- Couples a servo's output gear to the shaft of its angle sensor. Any play here becomes a steering error.
- Datum: the insert's underside, on the common axis; mm.
- Gear: aluminium, with a blind pocket 4.9 x 3.5, round-ended, 2.2 deep, open downward.
- Sensor shaft: 3 diameter with two flats 1.8 apart. It enters from below and ends at z 2.0.
- Assembly: the gear is pushed down onto the shaft by hand, with about 20 N, and must come off again for greasing.
- Torque: only the sensor's friction. Swing: 200° at most.
- 50,000 a year, -20 to 60 °C.

A plain slot would either leave play or jam on the flats, depending on tolerance. A springy plastic between two metal parts avoids both, and acetal keeps its grip and slides well. It is injection moulded, with one pin forming slot and ribs.

- Outside, the insert is 0.08 larger than the pocket each way and is pressed in. Its upper edge is bevelled 0.3 to start it.
- The slot is 1.9 wide in place, so its walls never touch the flats. Four round ribs do that, two a side and 1.6 apart. They leave 1.72 for the 1.8 blade and squeeze it by 0.08.
- The rigid pocket closes the slot by about 0.08 as the insert is pressed in, so the slot is moulded 1.98 wide and the gap between the ribs 1.80. Moulded at 1.9 and 1.72, the ribs would be left 1.64 apart and squeeze the blade by 0.16, twice what is meant. The push would rise well above 20 N, and the walls would clear the flats by only 0.01 a side.
- Short line contacts keep the push low, while their spacing holds the angle.
- Each rib begins in a 0.3 cone, so the blade finds its way in.
- The slot goes right through.

CAD program (CadQuery, mm):

```python
"""Drive insert. The blade enters at z = 0."""

import cadquery as cq

PLAY = 0.05  # a side between slot and flats, once pressed in; twice this at the blade's round edges
LEAD_IN = 0.3
POCKET_L, POCKET_W, POCKET_H, INSERT_PRESS = 4.9, 3.5, 2.2, 0.08
BLADE_T = 1.8
BLADE_GRIP = 0.08  # once pressed in
GRIP_PITCH = 1.6
RIB_R = 0.25  # of the round crush ribs; at 0.3 they would break out through the outer bevel
POT_SHAFT_D = 3

coupling = (
    cq.Workplane("XY")
    .slot2D(POCKET_L + INSERT_PRESS, POCKET_W + INSERT_PRESS)
    .extrude(POCKET_H)
    .faces(">Z")
    .edges()
    .chamfer(LEAD_IN)
)

# Slot and rib gap are larger by INSERT_PRESS, as the pocket closes them by about that much
slot = (
    cq.Workplane("XY")
    .circle((POT_SHAFT_D + INSERT_PRESS) / 2 + 2 * PLAY)
    .extrude(POCKET_H)
    .intersect(
        cq.Workplane("XY").box(
            POCKET_L, BLADE_T + 2 * PLAY + INSERT_PRESS, POCKET_H, centered=(True, True, False)
        )
    )
)

# Ribs, each with a lead-in
rib = (
    cq.Workplane("XZ")
    .polyline([(0, 0), (RIB_R / 2, 0), (RIB_R, LEAD_IN), (RIB_R, POCKET_H), (0, POCKET_H)])
    .close()
    .revolve(360, (0, 0), (0, 1))
)
ribs = (
    cq.Workplane("XY")
    .rarray(GRIP_PITCH, BLADE_T - BLADE_GRIP + INSERT_PRESS + 2 * RIB_R, 2, 2)
    .eachpoint(lambda loc: rib.val().moved(loc))
)

result = coupling.cut(slot).union(ribs)
```
